An 11.2 kg battery is lowered by hand into a sheet-metal tray on a drone and must find its socket blind. Two guides, on facing walls, lead it in. Design the guide.

Datum: tray centre in plan, z = 0 at the rim. Your wall's inner face is at y 141; the end walls' inner faces are at x ±98. The wall has two 4.9 mm rivet holes at x ±84.5, z −35. On one end wall, two M5 screw heads stand 2.8 mm into the tray at y 127, z −11 and −55.

Seated, the battery measures 182 in x and 252 in y at z −20, and narrows by 1° a side above and below that line. Two screw ears on each side, 7.4 mm wide at x ±55, stand out to y 136.7 between z −27 and −7. Its pins enter the socket 16 mm before it seats, and the contacts float by 1 mm. Two M6 thumb screws then fasten its foot to the tray's floor, through 6.6 mm holes. In flight it pushes sideways with up to 110 N. Crews work in the rain with gloves on. 720 guides a year.

The guide has to catch a heavy box roughly and then place it within 1 mm. Thin ribs with ramps do both, and at 720 a year they are cheapest moulded. PA6 is tough and slides well on the battery's case.

A flat back, 2 mm thick, lies on the wall and takes the two rivets. Two ribs face the battery's side with 0.4 mm of play. Two fins reach round its ends; they start with 0.4 mm too, but their draft opens it to 0.6 mm where they meet the battery. When the pins enter, the battery is 16 mm high and its taper adds 0.3 mm at the ribs and 0.1 mm at the fins, so it is within 0.7 mm of its place.

Over the top 20 mm the ribs slope back by 12.6 mm; the fins flare by 4.2 mm over the top 10 mm. A 14 mm tie at the foot joins both ends into one piece. Everything stands on one side of the flat back, with 0.5 degrees of draft, so the mould needs no slides.

Endways, a plain fin can't hold the battery: half of the 110 N, 21 mm out from the back, would bend a fin 71 mm high and 2 mm thick by up to 3.6 mm in damp PA6 (1000 MPa), and the contacts float by only 1 mm. So a strip on each fin's outer face, right behind the place where the battery presses, backs it against the end wall with 0.2 mm of play. With the fin's 0.6 mm, the seated battery can shift by 0.8 mm; when the pins enter, a push can take it 0.9 mm off.

The strip lies between y 116 and 118, clear of the M5 screw heads, so the guide can be lowered past them; ribs that ran out from the back would catch. The back ends at the fins' outer faces, so the mould reaches behind the strips from that side, still without slides.

The two thumb screws hold the battery's foot and keep it down, so it may not fly without them. In their holes its foot can shift by 0.3 mm, which is less than the fins' play. The push acts 80 mm above the floor and tips the battery with 8.8 N m; its weight, at least 70 mm inside the edge it would tip on, counters 7.7 N m, and the screws need under 10 N for the rest.

CAD program (FreeCAD, mm):

```python
"""Pack guide. Lies on the inside of the tray's wall at +y; the tray's rim is at z = 25 here, not at 0. Two ribs bear on the pack's side and two fins on its ends; their ramps lead it in. A strip behind each fin backs it against the tray's end wall."""

import math

import FreeCAD as App
import Part
from FreeCAD import Vector

MOULD_PLAY = 0.4
PACK_L = 182
PACK_W = 252
PACK_SEAM = 5
CAGE_L = 200
CAGE_W = 286
CAGE_TOP = 25
CAGE_T = 2
RIVET_HOLE = 4.9
GUIDE_FOOT, GUIDE_T, GUIDE_TIE, GUIDE_RIB, GUIDE_FIN = -46, 2, 14, 76, 29  # the pack is within 0.7 of its place when its pins enter
GUIDE_KNEE, GUIDE_RIVETS = 15, [(-84.5, -10), (84.5, -10)]
STRIP_Y, STRIP_PLAY, STRIP_DRAFT = 118, 0.2, 0.2  # where the flat of the pack's end stops, and inboard of the screw heads that the guide is lowered past
X, Y, Z = Vector(1, 0, 0), Vector(0, 1, 0), Vector(0, 0, 1)


def outline(points):
    """A closed wire through the points."""
    return Part.makePolygon(points + points[:1])


def tapered(profile, y, depth, taper):
    """A prism from y toward -y that narrows by the taper; its (x, z) profile runs from x toward z."""
    inset = depth * math.tan(math.radians(taper))
    near, far = [], []
    for i, (x, z) in enumerate(profile):
        x0, z0 = profile[i - 1]
        x1, z1 = profile[(i + 1) % len(profile)]
        n0 = Vector(z0 - z, 0, x - x0).normalize()
        n1 = Vector(z - z1, 0, x1 - x).normalize()
        near.append(Vector(x, y, z))
        far.append(Vector(x, y - depth, z) + (n0 + n1) * (inset / (1 + n0.dot(n1))))
    return Part.makeLoft([outline(near), outline(far)], True, True)


end, side = CAGE_L / 2 - CAGE_T - MOULD_PLAY, CAGE_W / 2 - CAGE_T
fin, rib = PACK_L / 2 + MOULD_PLAY, PACK_W / 2 + MOULD_PLAY

plate_profile = [(0, GUIDE_FOOT), (fin + GUIDE_T, GUIDE_FOOT), (fin + GUIDE_T, GUIDE_KNEE), (end, CAGE_TOP), (GUIDE_RIB - GUIDE_T, CAGE_TOP), (GUIDE_RIB - GUIDE_T, GUIDE_FOOT + GUIDE_TIE), (0, GUIDE_FOOT + GUIDE_TIE)]
plate = Part.Face(outline([Vector(x, side, z) for x, z in plate_profile])).extrude(Y * -GUIDE_T)

fin_profile = [(fin, GUIDE_FOOT), (fin + GUIDE_T, GUIDE_FOOT), (fin + GUIDE_T, GUIDE_KNEE), (end, CAGE_TOP), (end - GUIDE_T, CAGE_TOP), (fin, GUIDE_KNEE)]
end_fin = tapered(fin_profile, side - GUIDE_T, GUIDE_FIN - GUIDE_T, 0.5)

# the strip, and the fin's outer face, which draws toward the back
stop = CAGE_L / 2 - CAGE_T - STRIP_PLAY
strip_profile = [(fin + GUIDE_T / 2, STRIP_Y - GUIDE_T), (stop, STRIP_Y - GUIDE_T), (stop, STRIP_Y), (fin + GUIDE_T + STRIP_DRAFT, STRIP_Y), (fin + GUIDE_T, side - GUIDE_T), (fin + GUIDE_T / 2, side - GUIDE_T)]
strip = Part.Face(outline([Vector(x, y, GUIDE_FOOT) for x, y in strip_profile])).extrude(Z * (GUIDE_KNEE - GUIDE_FOOT))

rib_left, rib_right = GUIDE_RIB - GUIDE_T / 2, GUIDE_RIB + GUIDE_T / 2
rib_profile = [(rib_left, GUIDE_FOOT), (rib_right, GUIDE_FOOT), (rib_right, CAGE_TOP), (rib_left, CAGE_TOP)]
side_rib = tapered(rib_profile, side - GUIDE_T, side - GUIDE_T - rib, 0.5)
ramp = Part.Face(outline([Vector(0, rib, PACK_SEAM), Vector(0, side - GUIDE_T, CAGE_TOP), Vector(0, rib, CAGE_TOP)])).extrude(X * end)
side_rib = side_rib.cut(ramp)

half = plate.multiFuse([end_fin, strip, side_rib]).removeSplitter()
guide = half.fuse(half.mirror(Vector(0, 0, 0), X)).removeSplitter()
for x, z in GUIDE_RIVETS:
    guide = guide.cut(Part.makeCylinder(RIVET_HOLE / 2, GUIDE_T, Vector(x, side - GUIDE_T, z), Y))

result = guide
Part.show(result)
```
